Squads like to add their own small brackets to the robot's boom, and the side rail there is only 25 mm square steel tube with a 2 mm wall, too thin to hold a thread. Give them a solid place on the rail's inner face that they can drill and tap later.

It should take two screws up to M8, 30 mm apart along the rail, with 12 mm of thread, without breaking into the tube. Centre it 375 mm from the elbow axis. The rail's inner face is free from 290 to 630 mm. The rail's corners are rounded to 4 mm, which leaves a flat 17 mm wide. The boom's main tube runs alongside, 144 mm from that face. The boom is welded and painted, and every gram on it loads the elbow. 25 a year.

Two M8 threads set the size of this block. It is 55 mm long, which leaves 12.5 mm from each screw's axis to the end, and 20 mm thick, so 8 mm is left below a 12 mm thread for the drill's point and the tap's lead. The lead of an ordinary tap takes up to three pitches, 3.75 mm, and the point 2 mm, so about 2.2 mm of the block stays whole in front of the rail. In a 16 mm block the hole would run up to 1.8 mm into the rail's 2 mm wall.

Its height is 20 mm on the 25 mm rail. That leaves 6 mm of metal above and below an M8 thread and 2.5 mm of rail beyond each edge for the weld. The long seams lie on the rail's rounded corners, where the block's edges stand 0.3 mm clear of the tube, so they are welded with filler.

S355 bar, 20 mm square, matches the rail for welding. The piece is sawn and tumbled, so its edges are blunt before painting. It weighs about 0.17 kg. It has no holes, because each squad's bracket differs. Only 124 mm is free between the 20 mm block and the boom's main tube, so squads need an angle drill with a short bit.

CAD program (CadQuery, mm):

```python
"""Rail pad. x runs along the rail; z = 0 is the face welded to it, whose middle lies 375 mm from the elbow axis."""

import cadquery as cq

length = 55
width = 20
thick = 20  # 12 of M8 thread, up to 3.75 of tap lead and 2 of drill point end short of the rail

result = cq.Workplane("XY").box(length, width, thick, centered=(True, True, False))
```
